A cover strip for the left side of a bench instrument, below its side window. It hides the case and holds the window's lower edge in line.

- Datum: x from the instrument's rear edge, y outward from its mid-plane, z from under its feet.
- Window: a plate from x 228.2 to 397, lower edge at z 43, between y 170 and 172.2. Behind it lies a 1.8 mm flange from z 39 to 50, with three gaps 13.4 mm wide at x 254, 320 and 384. It is lowered in from above.
- Side panel: ends at x 228, outer face at y 172.5.
- Front cover: begins at x 415.4.
- Door: swings over the strip from x 397.8 forward, with its lower edge at z 43.5.
- Base rim: top at z 18, outer face at y 162.5.
- Steel case: side at y 156.5, with 2.3 mm holes at x 244 and 372, both at z 23.5.
- Need: 2,000 a year, flame class V0.

Window and strip can hold each other, so the window needs no screws. The strip's 2.5 mm skin stands in front of the window's flange. Three clips, 13 mm wide and 1.8 mm thick, rise 7 mm above the strip's edge behind the window plate, through the gaps in that flange. The lower edge can then move neither in nor out.

The strip runs from x 228.3 to 415 and ends at z 43, which leaves the door 0.5 mm. Its outer face is at y 172.5, flush with the side panel.

Two wells fix it to the case. Each reaches inward to y 156.5 and bears on the steel, so tightening a screw does not bend the skin. The screw heads sink into pockets 4 mm deep.

PC-ABS V0 gives the flame class, and injection moulding forms skin, clips and wells in one shot, all opening along y. The lower flange has 5° of draft and a land for the gate.

The model, in CadQuery:

```python
"""Window strip. Outward is -y here: the brief's y 172.5 is y = -172.5."""

from math import radians, tan
import cadquery as cq

LENGTH, HALF, CORE = 415, 172.5, 162.5  # the strip's front end; half widths over the side panels and over the base rim
WALL, PLAY, DRAFT = 2.5, 0.2, 1
BASE_TOP = 18
WINDOW_X, WINDOW_Z = (228, 397), (43, 153)  # the sampler's side window
WINDOW_CLIPS, STRIP_SCREWS = (254, 320, 384), [(244, 23.5), (372, 23.5)]
CASE_HALF = 156.5
CLEAR = 3.4

RIM = CORE + PLAY  # where the side panels' flanges end
SKIN = HALF - WALL  # their inner face
FLANGE_DRAFT = tan(radians(5))


def posts(at, d, start, end):
    """Round posts or holes along y at places (x, z), d across where they start."""
    return (
        cq.Workplane("ZX", origin=(0, start, 0))
        .pushPoints([(z, x) for x, z in at])
        .circle(d / 2)
        .extrude(end - start, taper=DRAFT)
    )


# the skin and its drafted lower flange
start = WINDOW_X[0] + 0.3
strip = (
    cq.Workplane("YZ", origin=(start, 0, 0))
    .polyline([
        (-RIM, BASE_TOP),
        (-RIM, BASE_TOP + WALL),
        (-SKIN, BASE_TOP + WALL + (SKIN - RIM) * FLANGE_DRAFT),
        (-SKIN, WINDOW_Z[0]),
        (-HALF, WINDOW_Z[0]),
        (-HALF, BASE_TOP + (HALF - RIM) * FLANGE_DRAFT),
    ])
    .close()
    .extrude(LENGTH - start)
    .faces("<Y").edges("<Z").fillet(1)
)

# window clips
clips = (
    cq.Workplane("ZX", origin=(0, -SKIN, 0))
    .pushPoints([(WINDOW_Z[0] + 1.5, x) for x in WINDOW_CLIPS])
    .rect(11, 13)
    .extrude(1.8)
)

# land for the gate
land = (
    cq.Workplane("XY")
    .box(12, 2, 1, centered=(True, False, False))
    .translate((WINDOW_CLIPS[1], -RIM - 2, BASE_TOP))
)

# screw wells
strip = (
    strip.union(clips)
    .union(land)
    .union(posts(STRIP_SCREWS, 10, -SKIN, -HALF + 6.5))
    .union(posts(STRIP_SCREWS, 7, -HALF + 6.5, -CASE_HALF))
    .cut(posts(STRIP_SCREWS, 6.5, -HALF, -HALF + 4))
    .cut(posts(STRIP_SCREWS, CLEAR + 0.4, -HALF + 4, -CASE_HALF))
)

result = strip
```
